Both mouths of a fire-resistant busway section must be closed against smoke, dust and splashes. From the axis and mid-length, the mouth is 131 x 151 mm inside 2 mm steel walls that end at 200 mm; the two shorter walls, front and rear, are separate covers, so there is a seam at each corner. Steel ledges, 2 mm thick and 96 mm long, turn in from the long walls to 46.5 mm from the axis and top out at 204 mm. A fibre board floor lies at 193 mm; its opening clears by 0.5 mm a tape collar that is wound round the bars and ends level with the floor. Four insulated busbars pass through, each 6.5 x 57.5 mm with rounded edges, touching face to face, and two steel plates 104 x 3 mm stand 44 mm either side of the axis. A steel ear, welded on each ledge beforehand, reaches in to the plate and shuts the slit between them. In service the bars grow 0.2 mm lengthwise against the shell. It carries no load. Output is 3,000 a year.

A cut gasket would have to follow the grooves between the bars' rounded edges, and it would leak there. I fill the mouth in place with an elastic firestop silicone, which takes the shape of everything it meets and bonds to it. A rigid mortar would crack as the bars move.

The floor and the ledges give the depth: from 193 to 204 mm, 11 mm, struck off level with the ledges. The nearest steel beside the bars is about 29 mm away, and over that width 0.2 mm of growth is under 1% shear. The tightest place is at the floor, 0.5 mm from the collar that moves with the bars. If the floor stays with the shell, 0.2 mm is 40% shear there and stretches the silicone across the gap by 8%, which it still follows.

Above the ends of the walls, the last 4 mm spread out over the steel to 140 x 155 mm. That laps 4.5 mm past the inside of each long wall and covers the front and rear edges, so the corner seams are capped. No wall holds those 4 mm, and the lap hangs 2.5 mm past the outside of the long walls, so the silicone must be a non-sag grade, tooled to its edge. The section stands with the mouth upwards while it is filled and cures. Under each ledge is a pocket 9 mm high and 20 mm deep that can't be filled from above: a soft tube on the nozzle, 6 mm thick, goes in at one end of it and through to the other, and is drawn back as the pocket fills. Both pockets are filled before the rest of the mouth, while their ends are open.

The part in build123d (millimetres):

```python
"""End seal. Elastic firestop sealant, struck off level with the channels' ledges. It bears no load and follows the bars as they grow."""

from build123d import *

SHEET = 2  # shell and casing
BEND_R = 2  # inside
BAR_T, BAR_W, BAR_EDGE_R = 4, 55, 1
WRAP = 1.25  # ten layers of mica tape all the way between the bare tips
BINDING = 0.5
STACK_PITCH = BAR_T + 2 * WRAP
STACK_X = 2 * STACK_PITCH + BINDING
SHELL_L = 400
SHELL_D = 155
WEB_X, FLANGE_X = 67.5, 95  # outside of a side channel's web, edge of its flanges
BOLT_X, BOLT_ROWS = 82.5, (-178, -123, 0, 123, 178)
BOLT_HOLE = 7  # M6, with room for the coat
ROOM_X, ROOM_Y = WEB_X - SHEET, SHELL_D / 2 - SHEET  # inside the shell
LEDGE = 21  # each end of a web is turned in to carry an ear
SHELF_Z = SHELL_L / 2 + BEND_R + SHEET  # top of the ledges and of the seal
CASING_L = 350
CASING_X = STACK_X + SHEET
GUARD_T, GUARD_GAP, GUARD_W, GUARD_TOP, GUARD_R = 3, 85, 104, 327, 12  # bent at a radius of its thickness
GUARD_X = GUARD_GAP / 2 + GUARD_T  # its outer face
TAB_W, TAB_Z, STEP_Z = 54, 110, 155  # the tab lies on the casing; the step flexes as the core grows with heat
TONGUE_Z = STEP_Z + 1.5 * GUARD_T  # the guard widens above its step
SHELF_W = 96
BOARD_T = 18  # the fibre board floor
SEAL_Z, SEAL_LAP = CASING_L / 2 + BOARD_T, 4.5  # the seal lies on the fibre board floor, and caps the corner between channel and cover
HALF = SHEET / 2


def both_ways(points):
    """A centre line and its mirror image across the first axis."""
    return [(u, -v) for u, v in points] + points[::-1]


CHANNEL_LINE = both_ways([(FLANGE_X, ROOM_Y - HALF), (ROOM_X + HALF, ROOM_Y - HALF)])
LEDGE_LINE = both_ways([(WEB_X - LEDGE, SHELF_Z - HALF), (ROOM_X + HALF, SHELF_Z - HALF)])
GUARD_LINE = [(CASING_X + GUARD_T / 2, TAB_Z), (CASING_X + GUARD_T / 2, STEP_Z), (GUARD_X - GUARD_T / 2, STEP_Z), (GUARD_X - GUARD_T / 2, GUARD_TOP)]


def bent_section(line, thickness=SHEET, radius=BEND_R):
    with BuildSketch() as section:
        with BuildLine():
            FilletPolyline(line, radius=radius + thickness / 2)
        trace(line_width=thickness)
    return section.sketch


def bar_section(skin=0):
    with BuildSketch() as section:
        RectangleRounded(BAR_T + 2 * skin, BAR_W + 2 * skin, BAR_EDGE_R + skin)
    return section.sketch


def make_guard():
    with BuildPart() as guard:
        extrude(Plane.XZ * bent_section(GUARD_LINE, GUARD_T, GUARD_T), amount=GUARD_W / 2, both=True)
        fillet(guard.edges().filter_by(Axis.X).group_by(Axis.Z)[-1], GUARD_R)
        with BuildSketch(Plane.XY.offset(TONGUE_Z)):  # tab and step are narrower than the tongue
            Rectangle(2 * GUARD_GAP, GUARD_W)
            Rectangle(2 * GUARD_GAP, TAB_W, mode=Mode.SUBTRACT)
        extrude(amount=TAB_Z - TONGUE_Z, mode=Mode.SUBTRACT)
    return guard.part


def make_side_channel():
    with BuildPart() as channel:
        extrude(bent_section(CHANNEL_LINE), amount=SHELL_L / 2, both=True)
        extrude(Plane.XZ * bent_section(LEDGE_LINE), amount=SHELF_W / 2, both=True)
        with Locations(Plane.XZ), Locations([(BOLT_X, z) for z in BOLT_ROWS]):
            Hole(BOLT_HOLE / 2)
    return channel.part


steel = [Rot(0, 0, turn) * piece for piece in (make_guard(), make_side_channel()) for turn in (0, 180)]
with BuildPart() as seal:
    with BuildSketch(Plane.XY.offset(SEAL_Z)):
        Rectangle(2 * ROOM_X, 2 * ROOM_Y)
    extrude(amount=SHELL_L / 2 - SEAL_Z)
    with BuildSketch(Plane.XY.offset(SHELL_L / 2)):
        Rectangle(2 * (ROOM_X + SEAL_LAP), SHELL_D)
    extrude(amount=SHELF_Z - SHELL_L / 2)
    with BuildSketch(), GridLocations(STACK_PITCH, 0, 4, 1):  # it plugs the grooves between the wraps
        add(bar_section(WRAP))
    extrude(amount=SHELF_Z, mode=Mode.SUBTRACT)
    add(steel, mode=Mode.SUBTRACT)

result = seal.part
```
